- Sloping panel that carries the keypad of a machine's console.
- It closes an opening between two upright side sheets, 607.6 mm apart inside. Along the slope the opening is 318 mm, between a fixed edge below and the screen panel above.
- Fixing: 4.2 mm sheet screws come in through each side sheet, 13 mm under the panel's surface, 120 mm above and below its middle.
- Keypad: front 500 × 220 mm, body 460 × 180 mm and 20 mm deep, centred. Four 4.2 mm sheet screws on 482 × 202 mm.
- Keys are pressed with up to 50 N.
- Painted; workshop dust.
- 40 a year.

The screws come from the sides, so the panel needs something upright for them to bite. A 22 mm flange folded down at each side gives that, with the 3.3 mm pilot holes 13 below the face. The flanges also stiffen the ends.

At 607.4 × 317 the panel leaves 0.1 at each side and 0.5 above and below, which keeps the seams narrow against dust. Paint takes up the 0.1, so the thin side sheets are sprung apart a little as it goes in.

The cut-out is 464 × 184, which is 2 mm clear of the keypad's body all round and hidden by its front. The keypad bridges the hole and takes the pressing to its corners, 63 mm from the flanges. Even if one corner took all 50 N, half the panel's length would see only 50 × 63 / (158 × 1.2² / 6) = 83 MPa. DC01 folds and paints well, and laser cutting with two folds needs no tool of its own.

The part in build123d (millimetres):

```python
"""Console deck."""

import math
from functools import cache
from build123d import *

def both(size, middle=0):
    return [middle - size, middle + size]


def grid(xs, ys, zs):
    return [(x, y, z) for x in xs for y in ys for z in zs]


UP = (0, 0, 1)
DOWN = (0, 0, -1)
RIGHT = (1, 0, 0)
LOW = (Align.CENTER, Align.CENTER, Align.MIN)
SHEET_PILOT = 3.3
CONSOLE_W = 610
CONSOLE_T = 1.2
KNEE = (-372, 330)
LIP_HIGH = (-672, 100)
MARGIN, CONSOLE_FLANGE, CONSOLE_SCREW_IN, SEAM = 60, 22, 13, 0.5
DECK_L = math.dist(KNEE, LIP_HIGH) - MARGIN - 2 * SEAM
DECK_SCREWS = both(120)
KEYPAD_W = 500
KEYPAD_H = 220
KEYPAD_LAP = 18
KEYPAD_SCREWS = grid(both(KEYPAD_W / 2 - 9), both(KEYPAD_H / 2 - 9), [0])


def at(x=0, y=0, z=0, way=UP):
    """A place whose z axis points along way; where that is level, its y axis points up."""
    side = RIGHT if way in (UP, DOWN) else Vector(UP).cross(Vector(way))
    return Plane((x, y, z), side, way).location


def each(spots, way=UP, on=Location()):
    return [on * at(*spot, way) for spot in spots]


def boss(spots, way, d, length, mode=Mode.ADD):
    with Locations(*each(spots, way)):
        Cylinder(d / 2, length, align=LOW, mode=mode)


def drill(spots, way, d, depth):
    boss(spots, way, d, depth, Mode.SUBTRACT)


def outline(points, plane=Plane.XY, radius=0):
    with BuildSketch(plane) as shape:
        Polygon(*points, align=None)
        if radius:
            fillet(shape.vertices(), radius)
    return shape.sketch


def rounded(xs, ys, radius, plane=Plane.XY):
    return outline([(xs[0], ys[0]), (xs[1], ys[0]), (xs[1], ys[1]), (xs[0], ys[1])], plane, radius)


def folded(points, thickness, plane, radius=None):
    """The section of a folded sheet: points follow one face, and the metal lies to their left."""
    radius = radius or thickness
    face = [Vector(*point) for point in points]
    ways = [(b - a).normalized() for a, b in zip(face, face[1:])]
    lefts = [Vector(-way.Y, way.X) for way in ways]
    pairs = zip([lefts[0], *lefts], [*lefts, lefts[-1]])
    other = [point + (a + b) * (thickness / (1 + a.dot(b))) for point, (a, b) in zip(face, pairs)]
    with BuildSketch(plane) as section:
        Polygon(*[(point.X, point.Y) for point in face + other[::-1]], align=None)
        for k in range(1, len(face) - 1):
            outside, inside = (face[k], other[k]) if ways[k - 1].cross(ways[k]).Z > 0 else (other[k], face[k])
            fillet(section.vertices().sort_by_distance(outside)[0], radius + thickness)
            fillet(section.vertices().sort_by_distance(inside)[0], radius)
    return section.sketch


CONSOLE_INNER = CONSOLE_W - 2 * CONSOLE_T


def console_panel(length, screws):
    """Its face is z = 0, and its flanges lie between the console's sides."""
    half = CONSOLE_INNER / 2 - 0.1
    with BuildPart() as piece:
        section = [(half, -CONSOLE_FLANGE), (half, 0), (-half, 0), (-half, -CONSOLE_FLANGE)]
        extrude(folded(section, CONSOLE_T, Plane.XZ), length / 2, both=True)
        drill(grid([-half], screws, [-CONSOLE_SCREW_IN]), RIGHT, SHEET_PILOT, 2 * half)
    return piece.part


@cache
def make_console_deck():
    with BuildPart() as piece:
        add(console_panel(DECK_L, DECK_SCREWS))
        extrude(rounded(both(KEYPAD_W / 2 - KEYPAD_LAP), both(KEYPAD_H / 2 - KEYPAD_LAP), 2), CONSOLE_T, dir=DOWN, mode=Mode.SUBTRACT)
        drill(KEYPAD_SCREWS, DOWN, SHEET_PILOT, CONSOLE_T)
    return piece.part


result = make_console_deck()
```
